Each aileron of a survey drone has an outer hinge that must let it grow and shrink along the span. Design the hinge half that stays on the wing; 80 a year, two per aircraft.

Everything is measured from the middle of the pin's axis:
- The pin is steel, 2 mm in diameter and 20 mm long, and is fixed in this part.
- The aileron's knuckle is 4 mm in diameter and 6 mm wide, and slides 3 mm each way along the pin.
- The wing's rear spar starts 2.3 mm ahead of the axis. It can take a slot up to 20.4 mm wide and 2 mm high that ends 16.3 mm from the axis and slopes 15° down into the wing.

At top speed and full throw the hinge carries 10 N across the leaf, again and again, from −25 to +45 °C.

The sliding knuckle needs 6 + 2 x 3 = 12 mm. That leaves 4 mm at each end of a 20 mm leaf for this part's own two knuckles, and their narrow necks decide the thickness.

The 10 N acts about 2.4 mm from the spar's edge. With two necks 4 mm wide and 1.4 mm thick, bending is about 9 MPa, or 13 MPa in one neck when the aileron's knuckle has slid to that side. At 0.8 mm the two would be about 28 and 39 MPa, above the roughly 20 MPa I allow printed nylon under repeated load.

The leaf reaches 16 mm from the axis, slopes 15° and is bonded into its slot. The knuckles are 4 mm in diameter, which leaves about 1 mm of nylon round the pin.

PA12 powder printing needs no mould for 80 a year. Both knuckles are then drilled 2.05 mm in one pass in a jig, so that the pin lies straight and can be bonded in.

CAD program (FreeCAD, mm):

```python
"""Outer leaf."""

import FreeCAD as App
import Part
from FreeCAD import Vector

HINGE_W = 20
LEAF_L = 16
LEAF_DROOP = 15
KNUCKLE_D = 4
OUTER_KNUCKLE = 4
HINGE_BORES = (2.05, 2.1)
OUTER_LEAF_T = 1.4  # this leaf's thickness: its two narrow necks carry half the aileron's load

ORIGIN = Vector(0, 0, 0)
ALONG_X = Vector(1, 0, 0)


def block(xs, ys, zs):
    return Part.makeBox(xs[1] - xs[0], ys[1] - ys[0], zs[1] - zs[0], Vector(xs[0], ys[0], zs[0]))


def boss(d, x0, x1):
    return Part.makeCylinder(d / 2, x1 - x0, Vector(x0, 0, 0), ALONG_X)


def hinge_leaf(knuckles, t):
    zs = (-t / 2, t / 2)
    solids = [block((-HINGE_W / 2, HINGE_W / 2), (-LEAF_L, -2.4), zs).rotated(ORIGIN, ALONG_X, LEAF_DROOP)]
    for xs in knuckles:
        solids.append(boss(KNUCKLE_D, *xs))
        solids.append(block(xs, (-3, 0), zs).rotated(ORIGIN, ALONG_X, LEAF_DROOP))
    return solids[0].multiFuse(solids[1:]).removeSplitter()


leaf = hinge_leaf([(-HINGE_W / 2, OUTER_KNUCKLE - HINGE_W / 2), (HINGE_W / 2 - OUTER_KNUCKLE, HINGE_W / 2)], OUTER_LEAF_T)
leaf = leaf.cut(boss(HINGE_BORES[0], -HINGE_W / 2, HINGE_W / 2))

result = leaf.removeSplitter()
Part.show(result)
```
